- Connects the load cell of a prosthetic leg to a carbon foot spring.
- Datum: the cell's lower face on its axis; z up, toes -y.
- Cell: a boss of 16 mm stands down 10 mm from that face, with an M10 thread in its end. The bolt, head 16 mm, comes from below. A 3 mm pin at y = 11 stands out 4 mm and sets the direction.
- Foot spring: flat, 44 mm wide, its front face at y = 14 from z = -13 to -61. Four M6 bolts come from behind at x = ±14.5, z = -24 and -48.
- Ground force: 1,130 N upward, 120 mm ahead of the axis at toe-off and 48 mm behind it at heel strike, at every step.
- Room: a boot's shaft, 67 mm wide inside.
- 5 a year. Mass matters most this far down the leg.

At toe-off 1,130 x 0.12 = 136 N m turn the corner from a vertical bolt to four horizontal ones. A block milled from 7075 does that in one light piece.

On top a neck of 27 mm, 13 mm high, meets the cell, with a 16.1 mm seat for its boss. About the neck's edge the moment pulls with 136 / 0.0135 = 10 kN, and the M10 bolt clamps with about 30 kN at 60 N m. A 17 mm bore from below lets its head in.

The body is 42 x 28 x 44 mm. The foot levers on the lower edge of the rear face, 134 mm behind the ground force and 33 mm below the upper bolts, so these take about 1,130 x 134 / 33 / 2 = 2.3 kN each. Their M6 threads are 13 mm deep, over twice the diameter, as aluminium wants.

Below the upper bolts the block's share of the moment falls off toward the lower edge, so the front is cut away over the last 24 mm of height, with R6 in the root against cracks. At the top of the cut the edge's 4.6 kN still bend the block with 4.6 x 24 = 110 N m. A 10 mm cross hole between the bolt rows saves more mass. At its middle, 21 mm above the edge, 4.6 x 21 = 97 N m pull the 42 x 4 mm wall behind it, on a lever of 15 mm, with 6.5 kN or about 40 MPa. That is a quarter of what smooth 7075 lasts at, and leaves room for the peaks at the hole.

CAD program (CadQuery, mm):

```python
"""Ankle block. The origin is on the knee axis, 389 mm above the cell's lower face; z up, toes -y."""

import math
import cadquery as cq

PITCH = {3: 0.5, 4: 0.7, 5: 0.8, 6: 1, 8: 1.25, 10: 1.5}
CLEAR = {3: 3.4, 4: 4.5, 5: 5.5, 6: 6.6, 10: 10.5}
LOCATING_PIN = 3
LOCATING_DEPTH = 4.5
CELL_HIGH = 62
CELL_TOP = -327
CELL_LOW = CELL_TOP - CELL_HIGH
CELL_BOSS_D = 16
CELL_BOSS = 10
CELL_PIN_Y = 11
BOSS_SEAT_D, BOSS_SEAT = CELL_BOSS_D + 0.1, CELL_BOSS + 0.5  # the seat for the cell's boss
BOLT_FLOOR = 19
ANKLE_NECK_D, ANKLE_NECK = 27, 13
ANKLE_STEP_Y, ANKLE_STEP, ANKLE_STEP_RADIUS = -6, 24, 6  # the front is cut away toward the lower edge, where the block's share of the moment falls off
ANKLE_SIZE, BOLT_ROOM_D, KEEL_THREAD = (42, 28, 44), 17, 13
ANKLE_HOLE_D, ANKLE_HOLE_Y = 10, 5  # across the block, between the rows of bolts
KEEL_BOLT_X = 14.5
KEEL_BOLT_Z = (-413, -437)

KEEL_HOLES = [(x, ANKLE_SIZE[1] / 2, z) for x in (-KEEL_BOLT_X, KEEL_BOLT_X) for z in KEEL_BOLT_Z]
ANKLE_HOLE = (0, ANKLE_HOLE_Y, sum(KEEL_BOLT_Z) / 2)


def turned(section):
    """A half section of diameters and heights, revolved about z."""
    points = [(d / 2, z) for d, z in section]
    return cq.Workplane("XZ").polyline(points).close().revolve(360, (0, 0, 0), (0, 1, 0))


def drill_point(d):
    return d / 2 / math.tan(math.radians(59))


def drilled(d, depth):
    """A blind hole from z = 0 down, with the drill's point."""
    return turned(((0, -depth - drill_point(d)), (d, -depth), (d, 0), (0, 0)))


def tapped(d, depth):
    """A blind thread from z = 0 down; its core hole goes three pitches further."""
    pitch = PITCH[d]
    core, floor = d - pitch, -depth - 3 * pitch
    return turned(((0, floor - drill_point(core)), (core, floor), (core, -depth), (d, -depth), (d, 0), (0, 0)))


ANKLE_LOW = CELL_LOW - ANKLE_NECK - ANKLE_SIZE[2]

step = (
    cq.Workplane("XY")
    .box(ANKLE_SIZE[0], ANKLE_SIZE[1], ANKLE_STEP, centered=(True, False, False))
    .translate((0, ANKLE_STEP_Y - ANKLE_SIZE[1], ANKLE_LOW))
    .edges("|X and >Y and >Z")
    .fillet(ANKLE_STEP_RADIUS)
)
neck = cq.Workplane("XY", origin=(0, 0, CELL_LOW)).circle(ANKLE_NECK_D / 2).extrude(-ANKLE_NECK)
bolt_room = cq.Workplane("XY", origin=(0, 0, CELL_LOW - BOLT_FLOOR)).circle(BOLT_ROOM_D / 2).extrude(-60)
ankle_hole = cq.Workplane("YZ", origin=ANKLE_HOLE).circle(ANKLE_HOLE_D / 2).extrude(ANKLE_SIZE[0] / 2, both=True)

block = (
    cq.Workplane("XY", origin=(0, 0, ANKLE_LOW))
    .box(*ANKLE_SIZE, centered=(True, True, False))
    .edges("|Z and <Y")
    .fillet(10)
    .edges("|Z and >Y")
    .fillet(1)
    .cut(step)
    .union(neck)
    .faces(">Z")
    .workplane()
    .hole(CLEAR[10])
    .faces(">Z")
    .workplane()
    .cskHole(BOSS_SEAT_D, BOSS_SEAT_D + 0.6, 90, depth=BOSS_SEAT)
    .cut(bolt_room)
)

keel_hole = tapped(6, KEEL_THREAD).rotate((0, 0, 0), (1, 0, 0), -90)
for point in KEEL_HOLES:
    block = block.cut(keel_hole.translate(point))
block = block.cut(ankle_hole)
block = block.cut(drilled(LOCATING_PIN, LOCATING_DEPTH).translate((0, CELL_PIN_Y, CELL_LOW)))

result = block
```
